The middle of a robot's wheel has an open bore, and a motor bearing lies behind it. This part closes the bore. Datum: the wheel's outer face, z 0, positive outward.

- Bore: 22.3 mm, in a nylon wheel. A metal spigot fills it up to z -2.5.
- Six screw heads, 5.7 mm across, stand on the face on a 16 mm radius. They must stay free for a key. Under each lies a steel sleeve, whose 7.5 mm head is sunk flush with the face.
- The tyre's sidewall reaches z 4.5; stay below that.
- No load but knocks and dust.
- It is the centre of the wheel's visible face.
- It need not come off in normal service.
- 200 a year, without tooling.

The cap carries no load, so what counts is a tidy look and a closed bore. PA12 powder printing needs no tool and matches the wheel's own material, so one adhesive suits both.

A ring-shaped plug, 22 mm across with a 1.5 mm wall, enters the bore by 2.2 mm. It leaves 0.15 mm all round for adhesive and stops 0.3 mm short of the metal spigot, so the spigot never holds the brim off the wheel's face.

The screw heads leave a free circle of 2 x (16 - 2.85) = 26.3 mm. A 26 mm brim would be too wide: it would leave 0.15 mm to each head, and the cap's play in the bore alone uses that up, so a brim printed slightly over size could catch a screw; it would also lap 0.75 mm over the sleeves' heads, and a proud one would lift it. The brim is therefore 24 mm across; it clears the screw heads by 1.15 mm and the sleeves by 0.25 mm, and still covers the bore's edge by 0.85 mm. From an edge 0.8 mm high, the top rises in a shallow dome to 3 mm, below the tyre's sidewall, so a wheel that scrapes a wall touches rubber first. Two small notches, 3 mm wide and 0.4 mm deep, sit a quarter turn apart in the brim; at 0.8 mm deep they would end 0.05 mm from the bore's edge, and the cap's play could bare it there.

The model, in CadQuery:

```python
"""Hub cap. z runs outward along the wheel's axis; the wheel's outer face lies at z 172.5, not at 0."""

import math

import cadquery as cq

SPIGOT_R = 11
SPIGOT_TOP = 170
RIM_FACE = 172.5
SPOKE_TURN = 47
HUB_CAP_R, HUB_CAP_TOP, HUB_CAP_NOTCH = 12, 175.5, (0.4, 3)  # depth and width of two notches in its brim

# the domed top is level at the axis and falls to the top of the brim
dome_drop = HUB_CAP_TOP - (RIM_FACE + 0.8)
dome_r = (HUB_CAP_R**2 + dome_drop**2) / (2 * dome_drop)
dome_mid = (HUB_CAP_R / 2, HUB_CAP_TOP - dome_r + math.sqrt(dome_r**2 - (HUB_CAP_R / 2) ** 2))

cap = (
    cq.Workplane("XZ")
    .moveTo(0, HUB_CAP_TOP)
    .lineTo(0, RIM_FACE)
    .lineTo(SPIGOT_R - 1.5, RIM_FACE)
    .lineTo(SPIGOT_R - 1.5, SPIGOT_TOP + 0.3)
    .lineTo(SPIGOT_R - 0.3, SPIGOT_TOP + 0.3)
    .lineTo(SPIGOT_R, SPIGOT_TOP + 0.6)
    .lineTo(SPIGOT_R, RIM_FACE)
    .lineTo(HUB_CAP_R, RIM_FACE)
    .lineTo(HUB_CAP_R, RIM_FACE + 0.8)
    .threePointArc(dome_mid, (0, HUB_CAP_TOP))
    .close()
    .revolve(360, (0, 0, 0), (0, 1, 0))
)

# the two notches stand a quarter turn apart
notches = (
    cq.Workplane("XY", origin=(0, 0, RIM_FACE))
    .polarArray(HUB_CAP_R - HUB_CAP_NOTCH[0] / 2, -SPOKE_TURN, 90, 2, fill=False)
    .rect(*HUB_CAP_NOTCH)
    .extrude(HUB_CAP_TOP - RIM_FACE)
)

result = cap.cut(notches)
```
